- Keeps dirt out of an air cylinder's port during storage and transport. The fitter pulls it out by hand and throws it away, so it must cost next to nothing.
- The port is a G1/4 thread in a flat face. From that face: a plain mouth 13.5 mm across and 1 mm deep, then 14 mm of thread whose crests measure 11.8 mm.
- Next to it, 14.4 mm from centre to centre, is an adjusting screw's hole with a 10.8 mm mouth, which must stay free.
- It must hold through handling and vibration, go in with a push, and leave no chips in the thread.
- No air pressure acts on it.
- 20,000 a year, two for each cylinder.

Pushed in, pulled out and thrown away: that asks for a soft plastic and no thread. LDPE gives way over the port's crests without shedding chips, and it moulds in seconds.

A hollow skirt, 5 mm long with a wall that thins from about 1 mm at the flange to 0.65 mm at its tip, does the gripping. It measures 12.2 mm at the flange and tapers to 11.6 mm at its tip, under the 11.8 mm crests, so it starts easily and tightens by about 0.3 mm at the first thread. Being hollow, it can flex inward. A grip of only 0.1 mm would be too slight: an LDPE moulding of this size varies by about 0.1 mm either way, so the smallest plugs would hardly hold. With 0.3 mm, the smallest plugs still tighten by nearly 0.2 mm.

Six small ribs, 13.58 mm across, centre the plug in the 13.5 mm mouth. They are only 0.9 mm long and stay clear of the thread.

The flange is 14.6 mm across and 1 mm thick. It covers the mouth and stays clear of the adjusting hole. The mould parts under the flange. The fitter pulls the plug out by a tab on its outer face, 8 mm wide and 1.5 mm thick at its root and 6 mm high. The flange alone wouldn't do: it lies flat on the port face and its low, rounded edge gives fingers no hold, while a screwdriver could scratch the face on which a fitting seals. The outer half of the mould forms the tab, which tapers by 2° a side to come out of it. With the tab, the plug stands 6.8 mm out of the port face, and the cylinder's packing must leave room for that.

CAD program (build123d, mm):

```python
"""Port plug. z = 0 lies on the port face, the skirt points to +Z."""

import math
from build123d import *

BREAK = 0.3
PORT_CORE = 11.8
PORT_MOUTH_D = 13.5
PLUG_D, PLUG_FLANGE, PLUG_DISH_D, PLUG_DISH = 14.6, 1, 10.5, 0.2
PLUG_RIBS, PLUG_RIB_WIDTH, PLUG_GRIP_D, PLUG_GRIP = 6, 0.8, PORT_MOUTH_D + 0.08, 0.9  # ribs that centre it in the port's mouth
PLUG_SKIRT_D, PLUG_TIP_D, PLUG_SKIRT, PLUG_WALL = PORT_CORE + 0.4, PORT_CORE - 0.2, 5, 0.65  # the tapered skirt grips the crests of the port's thread; its wall is thinnest at the tip
PLUG_TAB_WIDTH, PLUG_TAB_THICKNESS, PLUG_TAB_HEIGHT = 8, 1.5, 6  # the fitter pulls the plug out by it
SOFT_DRAFT = 2


def rise(length, angle):
    return length * math.tan(math.radians(angle))


def section(outline):
    """The half section of a round piece, to be revolved about Z. A third number rounds that corner."""
    with BuildSketch(Plane.XZ) as half:
        Polygon(*[corner[:2] for corner in outline], align=None)
        for r, z, radius in [corner for corner in outline if len(corner) == 3]:
            fillet(half.vertices().sort_by_distance((r, z, 0))[0], radius)
    return half.sketch


flange, grip, skirt, tip = PLUG_D / 2, PLUG_GRIP_D / 2, PLUG_SKIRT_D / 2, PLUG_TIP_D / 2
lean, floor = rise(PLUG_SKIRT, SOFT_DRAFT), PLUG_DISH - PLUG_FLANGE
with BuildPart() as plug:
    revolve(section([(0, floor), (PLUG_DISH_D / 2 - 2 * PLUG_DISH, floor), (PLUG_DISH_D / 2, -PLUG_FLANGE),
                     (flange - rise(PLUG_FLANGE, SOFT_DRAFT), -PLUG_FLANGE, PLUG_FLANGE / 2),
                     (flange, 0), (skirt, 0, BREAK), (tip, PLUG_SKIRT), (tip - PLUG_WALL, PLUG_SKIRT),
                     (tip - PLUG_WALL - lean / 2, floor + PLUG_FLANGE, BREAK), (0, floor + PLUG_FLANGE)]), Axis.Z)
    rib = section([(skirt - BREAK, 0), (grip, 0), (grip, PLUG_GRIP - BREAK), (grip - BREAK, PLUG_GRIP), (skirt - BREAK, PLUG_GRIP)])
    for k in range(PLUG_RIBS):
        revolve(rib.rotate(Axis.Z, 360 * (k + 0.25) / PLUG_RIBS), Axis.Z, math.degrees(PLUG_RIB_WIDTH / grip))
    with BuildSketch(Plane.XY.offset(floor)):
        Rectangle(PLUG_TAB_WIDTH, PLUG_TAB_THICKNESS)
    extrude(amount=-PLUG_TAB_HEIGHT, taper=SOFT_DRAFT)

result = plug.part
```
